This piece closes the corner ends of a folding table's top: 200,000 a year, one design for all four corners, so it is also used upside down.

Datum: the centre of the slat's sawn end; x points to the next slat.

- Slat: 55 x 10 mm tube, bore 53.6 x 8.6. It has a 4.2 mm hole in the +x side wall, 8.5 mm in, and a 3.3 mm hole in the underside at x = 0, 6 mm in.
- Cover: lies 4.5 mm outside the datum. Its 3.6 mm pins at x = ±21 reach back to the datum, where 5.4 mm heads, 1.8 mm high, are formed.
- Link: 1.8 mm thick, 9.5 wide, round the +21 pin, centred 3.35 mm out. It reaches in to x = 16 and swings 106 degrees up and down.
- Rod: 6 mm, crossing along x, 15 mm in, at mid-height, through 6.2 mm holes in the slat's side walls. At the front corners the -x wall has no such hole, and the rod's tip stops against it. Its 5 mm groove, 6.5 mm long, is centred at x = -11. It must click there, within 25 N by hand.

Links get tugged; wet use.

Springy jaws, a snap hook and a link bearing in one piece call for moulded PA6.

The body has a 2.2 mm floor and a 2.3 mm pocket on the link's side, open above and below so the link can swing. The tongue goes 17 mm into the tube. Slots leave four prongs, 6.1 mm apart at the root, that guide the rod.

Two jaws, 1.25 mm thick and 5 mm apart at the root, spring into the rod's groove. They are free from 8.5 mm inward, and the slat's 6.2 mm holes take the rod's load instead of them; where the wall is shut, the prongs round the rod's tip do.

One hook snaps into the side wall. Tugs come at a corner, so I don't rely on it alone: a lug takes a blind rivet through the underside. There are two lugs, above and below, so the piece works either way up. A slide pin forms their 3.5 mm holes. A window in the floor's edge over the barb saves a second slide.

The part in FreeCAD (millimetres):

```python
"""Corner plug."""

import math

import FreeCAD as App
import Part
from FreeCAD import Vector

SLAT_W, SLAT_H, SLAT_R = 55, 10, 1.5
WALL = 0.7
BORE_W, BORE_H = SLAT_W - 2 * WALL, SLAT_H - 2 * WALL
FLOOR_T = 2.2
POCKET_T = 2.3
POCKET_L = 13
PIN_INSET = 6.5
DRAFT, ROOT_R, EDGE_BREAK = 0.5, 0.5, 0.3
RIM_T, TONGUE_L, TONGUE_PLAY, GUIDE_GAP, FORK_W, FORK_ROOT = 1.2, 17, 0.15, 6.1, 30, 8.5
RIB_W, RIB_LEAD, RIB_RAMP, RIB_CRUSH = 1.2, 1.5, 12, 0.05
HOOK_W = 2.8
HOOK_T = 1.6
HOOK_L = 10
BARB_H = 0.7
BARB_L = 2.8
BARB_RAMP = 2.2
PIN_HOLE = 3.8
LUG_W, LUG_L, LUG_HOLE, LUG_INSET = 10, 11, 3.5, 6
PLUG_T = FLOOR_T + POCKET_T
PIN_PITCH = SLAT_W - 2 * PIN_INSET
TONGUE_W, TONGUE_H = BORE_W + 2 * RIB_CRUSH, BORE_H - 2 * TONGUE_PLAY
HOOK_X = BORE_W / 2 - TONGUE_PLAY
JAW_X, JAW_W, JAW_T, JAW_GAP = 11, 5.5, 1.25, 5
CLIP_T = 2
SLOPE = math.tan(math.radians(DRAFT))
X_AXIS, Y_AXIS, Z_AXIS = Vector(1, 0, 0), Vector(0, 1, 0), Vector(0, 0, 1)


def drafted_block(width, height, length, slope_x=SLOPE, slope_y=SLOPE):
    """A block that starts at z = 0, centred on the z axis, and narrows along its length, up or down."""
    x, y, z = width / 2, height / 2, abs(length)
    end_x, end_y = x - z * slope_x, y - z * slope_y
    block = Part.makeWedge(-x, 0, -y, -end_y, -end_x, x, z, y, end_y, end_x)
    return block.rotated(Vector(), X_AXIS, math.copysign(90, length))


def rounded_block(width, height, radius, length):
    """A drafted block with rounded corners."""
    x, y = width / 2 - radius, height / 2 - radius
    end_r = radius - abs(length) * SLOPE
    low_r, high_r = (radius, end_r) if length > 0 else (end_r, radius)
    corner = Part.makeCone(low_r, high_r, abs(length), Vector(0, 0, min(length, 0)), Z_AXIS, 90)
    parts = [drafted_block(2 * x, height, length, slope_x=0)]
    for i, (side_x, side_y) in enumerate([(1, 1), (-1, 1), (-1, -1), (1, -1)]):
        parts.append(corner.rotated(Vector(), Z_AXIS, 90 * i).translated(Vector(side_x * x, side_y * y, 0)))
    return drafted_block(width, 2 * y, length, slope_y=0).fuse(parts).removeSplitter()


def edges_at(shape, z):
    """The edges that lie at height z."""
    return [edge for edge in shape.Edges if all(abs(v.Z - z) < 1e-4 for v in edge.Vertexes)]


def barb_windows(pockets):
    """The room above each barb, open through the edge of the plug's floor so that the barb needs no slide."""
    height = HOOK_L - BARB_L + PLUG_T
    flare = 2 * height * SLOPE
    window = drafted_block(2 * BARB_H + flare, HOOK_W + flare, -height)
    return [window.translated(Vector(side * (HOOK_X + BARB_H), 0, PLUG_T)) for side in pockets]


def pressure_rib(length):
    """A rib with round ends, from z = 0 down, with a ramped lead below its straight length."""
    radius = RIB_W / 2
    end_y = BORE_H / 2 + RIB_CRUSH - radius
    slope = math.tan(math.radians(RIB_RAMP))
    lead = drafted_block(RIB_W, 2 * end_y, -RIB_LEAD, slope_x=slope, slope_y=0)
    parts = [lead.translated(Vector(0, 0, -length))]
    ends = [
        Part.makeCylinder(radius, length, Vector(0, 0, -length), Z_AXIS, 180),
        Part.makeCone(
            radius - RIB_LEAD * slope, radius, RIB_LEAD, Vector(0, 0, -length - RIB_LEAD), Z_AXIS, 180
        ),
    ]
    for end in ends:
        end = end.translated(Vector(0, end_y, 0))
        parts += [end, end.rotated(Vector(), Z_AXIS, 180)]
    rib = Part.makeBox(RIB_W, 2 * end_y, length, Vector(-radius, -end_y, -length))
    return rib.fuse(parts).removeSplitter()


def plug_body(pockets):
    """The slat ends at z = 0, and top and bottom are alike; pockets names the sides in x that take a link."""
    # tongue: its thin edges wedge between the slat's sides, and ramped ribs press on top and bottom
    plug = rounded_block(TONGUE_W, TONGUE_H, SLAT_R - WALL, -TONGUE_L)
    plug = plug.makeChamfer(EDGE_BREAK, edges_at(plug, -TONGUE_L))
    rib = pressure_rib(TONGUE_L - RIB_LEAD - EDGE_BREAK)
    plug = plug.fuse([rib.translated(Vector(side * PIN_PITCH / 2, 0, 0)) for side in (-1, 1)])

    # two crossing slots leave four prongs, which guide the rod from hole to hole and seat its tip
    flare = 2 * TONGUE_L * SLOPE
    for width, height, root in (SLAT_W, GUIDE_GAP, 0), (FORK_W, SLAT_H, FORK_ROOT):
        slot = drafted_block(width + flare, height + flare, TONGUE_L)
        slot = slot.translated(Vector(0, 0, -root - TONGUE_L))
        plug = plug.cut(slot.makeFillet(ROOT_R, edges_at(slot, -root)))

    # the cap's body
    plug = plug.fuse(rounded_block(SLAT_W, SLAT_H, SLAT_R, PLUG_T))

    # link pockets, and a core between them
    core_w = SLAT_W - len(pockets) * POCKET_L - 2 * RIM_T
    core_h = SLAT_H - 2 * RIM_T
    core = Part.makeBox(
        core_w,
        core_h,
        POCKET_T,
        Vector(-sum(pockets) * POCKET_L / 2 - core_w / 2, -core_h / 2, FLOOR_T),
    )
    upright = [edge for edge in core.Edges if abs(edge.Vertexes[0].Z - edge.Vertexes[1].Z) > POCKET_T / 2]
    cores = [core.makeFillet(SLAT_R, upright)]
    for side in pockets:
        corner = Vector(side * SLAT_W / 2 - POCKET_L, -SLAT_H, FLOOR_T)
        cores.append(Part.makeBox(2 * POCKET_L, 2 * SLAT_H, POCKET_T, corner))
    plug = plug.cut([shape.makeFillet(ROOT_R, edges_at(shape, FLOOR_T)) for shape in cores])

    # under each pocket a springy hook that snaps into the slat's side
    for side in pockets:
        ramp_x = HOOK_X + BARB_H - (HOOK_L - BARB_RAMP) * SLOPE
        start = Vector(side * (HOOK_X - HOOK_L * SLOPE), -HOOK_W, -HOOK_L)
        outline = Part.makePolygon([
            start,
            Vector(side * ramp_x, -HOOK_W, -HOOK_L),
            Vector(side * ramp_x, -HOOK_W, BARB_RAMP - HOOK_L),
            start,
        ])
        ramp = Part.Face(outline).extrude(Vector(0, 2 * HOOK_W, 0))
        hook = drafted_block(HOOK_T + BARB_H, HOOK_W, -HOOK_L)
        hook = hook.translated(Vector(side * (HOOK_X + (BARB_H - HOOK_T) / 2), 0, 0)).cut(ramp)
        plug = plug.fuse(hook)
        root = Vector(side * (HOOK_X - HOOK_T), 0, 0)
        root_edge = min(plug.Edges, key=lambda edge: edge.CenterOfMass.distanceToPoint(root))
        plug = plug.makeFillet(ROOT_R, [root_edge])
    plug = plug.cut(barb_windows(pockets))

    # holes for the cover's pins
    return plug.cut([
        Part.makeCylinder(PIN_HOLE / 2, 2 * PLUG_T, Vector(side * PIN_PITCH / 2, 0, -PLUG_T))
        for side in (-1, 1)
    ])


# two springy jaws that lie in the rod's groove and carry none of its load
jaw = drafted_block(JAW_W, JAW_T, -TONGUE_L)
jaws = [jaw.translated(Vector(-JAW_X, side * (JAW_GAP + JAW_T) / 2, 0)) for side in (-1, 1)]

# two lugs, CLIP_T thick like the foot of the table's rod clips, so that one size of blind rivet fits both;
# whichever lies on the slat's bottom takes one
lug = drafted_block(LUG_W, CLIP_T + 2 * RIB_CRUSH, -LUG_L)
lug = lug.makeChamfer(EDGE_BREAK, edges_at(lug, -LUG_L))
lugs = [lug.translated(Vector(0, side * (BORE_H - CLIP_T) / 2, 0)) for side in (-1, 1)]
rivet_hole = Part.makeCylinder(LUG_HOLE / 2, 2 * SLAT_H, Vector(0, -SLAT_H, -LUG_INSET), Y_AXIS)

result = plug_body(pockets=[1]).fuse(jaws + lugs).cut(rivet_hole).removeSplitter()
Part.show(result)
```
